Rear wall of an operator's console on a post. One per machine, 200 a year. Sideways figures are from the post's centre line, heights from the console's underside.
- Post: square steel tube of 50, standing against the wall's rear face up to a height of 240.
- A cable hole of 20 comes through the post at a height of 125 and must go on through the wall.
- The console's shell is lowered over the wall from above. Inside, it reaches from −120 to +176, and up to 243. Its back comes down behind the post to a height of 155, and its floor ends at the wall's front face.
- The fitter plugs in screen and buttons from behind once the shell is on, so a hand must get in beside the post. The way in is closed by a screwed cover afterwards.
- Light load: the shell is screwed to the post itself.
- Dry hall.

Nothing here carries much, so a flat 2 mm sheet of DC01 is enough. It is laser cut and welded to the post, and has no bends.

The outline is 294 × 242. That leaves 1 mm to the shell at each side and at the top. From front to back there is no play yet: the shell's back lies against the post, and the edge of its floor scrapes down the wall's front face. That edge must be cut back by 1 mm before the shell is made; then it slides down over the wall without catching.

The free field beside the post is widest on the + side. There I put an opening of 110 × 110 with 10 mm corners, centred at +103 and 85 up, which lets a hand through with a plug. Its cover needs four screws. They go into M4 threads tapped straight into the sheet, on a square of 122. Two millimetres give nearly three turns, enough for a light cover that is seldom opened, and no nuts can fall into the console.

The 20 mm cable hole lines up with the post's.

The part in FreeCAD (millimetres):

```python
"""Console back, lying flat with its front face on z = 0.

x runs sideways, with the post's centre line at 22; y is the height, with the console's underside at 945.
"""

import FreeCAD as App
import Part
from FreeCAD import Vector

SHEET = 2
POST_Y = 22
POST_HOLES_Z, POST_HOLE = (170, 1070), 20
CONSOLE_Y = (-100, 200)
CONSOLE_Z = (945, 1190)
HATCH = 110
HATCH_AT = (125, 1030)
HATCH_LAP = 12


def rounded_box(centre, width, height, radius, z, thickness):
    """A box centred on centre in x and y, with its upright edges rounded."""
    box = Part.makeBox(width, height, thickness, Vector(centre[0] - width / 2, centre[1] - height / 2, z))
    return box.makeFillet(radius, [e for e in box.Edges if e.BoundBox.ZLength > thickness / 2])


def hatch_places(z):
    return [Vector(HATCH_AT[0] + i * (HATCH + HATCH_LAP) / 2, HATCH_AT[1] + j * (HATCH + HATCH_LAP) / 2, z) for i in (-1, 1) for j in (-1, 1)]


def hatch_holes():
    return [Part.makeCylinder(4 / 2, SHEET + 2, p) for p in hatch_places(-1)]


part = rounded_box(
    (sum(CONSOLE_Y) / 2, sum(CONSOLE_Z) / 2 - 1.5),
    CONSOLE_Y[1] - CONSOLE_Y[0] - 2 * SHEET - 2,
    CONSOLE_Z[1] - CONSOLE_Z[0] - 3,
    2,
    0,
    SHEET,
)
post_hole = Part.makeCylinder(POST_HOLE / 2, SHEET + 2, Vector(POST_Y, POST_HOLES_Z[1], -1))
hatch = rounded_box(HATCH_AT, HATCH, HATCH, 10, -1, SHEET + 2)

result = part.cut([post_hole, hatch] + hatch_holes())
Part.show(result)
```
